- Carries all devices of a capacitor bank, about 15 kg, and goes into its cabinet fully wired.
- Datum: centre of its front face, x right, y up, in mm. The cabinet's back is 17 behind; the front opening is 408 x 638.
- Hangs on M8 studs at (±183, -260), (-94.5, 260), (183, 260).
- Wall screws at (±190, ±305) must be reached from the front with a socket.
- M5 screws from the front, at x -150, 0 and 150: lower rail y 40; upper rail's brackets y 157 and 239; duct y 290.
- Earth bar: M5 at (-180, -190) and (-180, -110). Its M8 and M6 bolts poke through at y -135 and -165.
- Capacitor shelf: M6 at x -99 and 153, y -265 and -195. The cans weigh 55 N and pull forward with 5.3 N m.
- Indoors; bare metal must bond to earth. 1,000 a year.

Everything is fixed from the front, and nobody can hold a nut behind the plate once it hangs. So each fixing gets a clinch nut: fourteen holes of 6.4 for M5 and four of 8.7 for M6. Threads cut in 2 mm sheet would have only two or three turns.

Galvanised sheet stays conductive without masking. Laser and brake suit this hole pattern at 1,000 a year.

The plate is 400 x 630, which leaves 4 mm on every side in the opening. Both long edges fold back to 13 mm overall. They stiffen it against the shelf, whose 5.3 N m over 70 mm of bolt spacing pulls with about 76 N, and they end 4 mm short of the cabinet's back.

Each corner is notched by 24 x 24, so the wall screws stand 14 mm from the nearest edge. The studs have holes of 9.5 for easy hanging, and the two earth bolts pass through the same size.

CAD program (build123d, mm):

```python
"""Mounting plate."""

from build123d import *

PLATE_W = 400
PLATE_H = 630
PLATE_T = 2
PLATE_EDGE = 13
PLATE_NOTCH = 24
PLATE_STUD_LEVEL, PLATE_STUD_HOLE, LOWER_STUDS_X, UPPER_STUDS_X = 260, 9.5, (-183, 183), (-94.5, 183)  # a socket reaches the upper left nut between the wires
PLATE_STUDS = [(x, -PLATE_STUD_LEVEL) for x in LOWER_STUDS_X] + [(x, PLATE_STUD_LEVEL) for x in UPPER_STUDS_X]
RAIL_SCREWS_X = (-150, 0, 150)
UPPER_ROW, LOWER_ROW = 198, 40
BRACKET_HOLES = 82
POWER_DUCT = dict(x=0, level=290, long=360, wide=40, deep=100, screws=(-150, 0, 150))
EARTH_BAR_AT = (-180, -150)
EARTH_FIXING = 80
EARTH_TAPS = 30
SHELF_LEVEL = -290
SHELF_X = 27
SHELF_W = 284
SHELF_BOLT_INSET = 16
SHELF_BOLT_LEVELS = (25, 95)
CLINCH_HOLES = {4: 5.4, 5: 6.4, 6: 8.7}
CUT = Mode.SUBTRACT
BOTH = (-1, 1)


def pads(z, wide, long, *centres, r=0):
    """Rectangles on the level z."""
    with BuildSketch(Plane.XY.offset(z)) as sketch:
        with Locations(*(centres or [(0, 0)])):
            RectangleRounded(wide, long, r) if r else Rectangle(wide, long)
    return sketch.sketch


def discs(z, d, *centres):
    """Circles on the level z."""
    with BuildSketch(Plane.XY.offset(z)) as sketch:
        with Locations(*(centres or [(0, 0)])):
            Circle(d / 2)
    return sketch.sketch


def folded(plane, t, *middle):
    """The section of a sheet along its middle line, bent with an inner radius of one thickness."""
    points = [Vector(p) for p in middle]
    ways = [(b - a).normalized() for a, b in zip(points, points[1:])]
    turns = list(zip(ways[:1] + ways, ways + ways[-1:]))
    shifts = [Vector(-(a + b).Y, (a + b).X) * (t / 2 / (1 + a.dot(b))) for a, b in turns]
    sides = {side: [p + s * side for p, s in zip(points, shifts)] for side in BOTH}
    with BuildSketch(plane) as sketch:
        Polygon(*sides[-1], *sides[1][::-1], align=None)
        for side in BOTH:
            for corner, (a, b) in list(zip(sides[side], turns))[1:-1]:
                fillet(sketch.vertices().sort_by_distance(corner)[0], t if a.cross(b).Z * side > 0 else 2 * t)
    return sketch.sketch


def grid(pitch, count=(2, 2)):
    return [((i - (count[0] - 1) / 2) * pitch[0], (j - (count[1] - 1) / 2) * pitch[1]) for j in range(count[1]) for i in range(count[0])]


def mirrored(*half):
    """Points on the right, led by their images on the left."""
    return [(-x, y) for x, y in half[::-1]] + list(half)


SHELF_BOLTS = [(SHELF_X + side * (SHELF_W / 2 - SHELF_BOLT_INSET), SHELF_LEVEL + up) for side in BOTH for up in SHELF_BOLT_LEVELS]
BRACKET_SCREWS = [(x, UPPER_ROW + side * BRACKET_HOLES / 2) for x in RAIL_SCREWS_X for side in BOTH]
DUCT_SCREWS = [(POWER_DUCT["x"] + x, POWER_DUCT["level"]) for x in POWER_DUCT["screws"]]
EARTH_SCREWS = [(EARTH_BAR_AT[0], EARTH_BAR_AT[1] + side * EARTH_FIXING / 2) for side in BOTH]
PLATE_FIXINGS = [*[(x, LOWER_ROW) for x in RAIL_SCREWS_X], *BRACKET_SCREWS, *DUCT_SCREWS, *EARTH_SCREWS]
BOND_BOLT_AT, FEEDER_BOLT_AT = [(EARTH_BAR_AT[0], EARTH_BAR_AT[1] + side * EARTH_TAPS / 2) for side in BOTH]

edge = (PLATE_W - PLATE_T) / 2
with BuildPart() as plate:
    extrude(folded(Plane.XZ, PLATE_T, *mirrored((edge, -PLATE_T / 2), (edge, -PLATE_EDGE))), amount=PLATE_H / 2, both=True)
    extrude(pads(0, 2 * PLATE_NOTCH, 2 * PLATE_NOTCH, *grid((PLATE_W, PLATE_H)), r=4), amount=-PLATE_EDGE, mode=CUT)  # the way to the wall screws
    extrude(discs(0, PLATE_STUD_HOLE, *PLATE_STUDS, BOND_BOLT_AT, FEEDER_BOLT_AT), amount=-PLATE_T, mode=CUT)
    extrude(discs(0, CLINCH_HOLES[6], *SHELF_BOLTS), amount=-PLATE_T, mode=CUT)
    extrude(discs(0, CLINCH_HOLES[5], *PLATE_FIXINGS), amount=-PLATE_T, mode=CUT)

result = plate.part
```
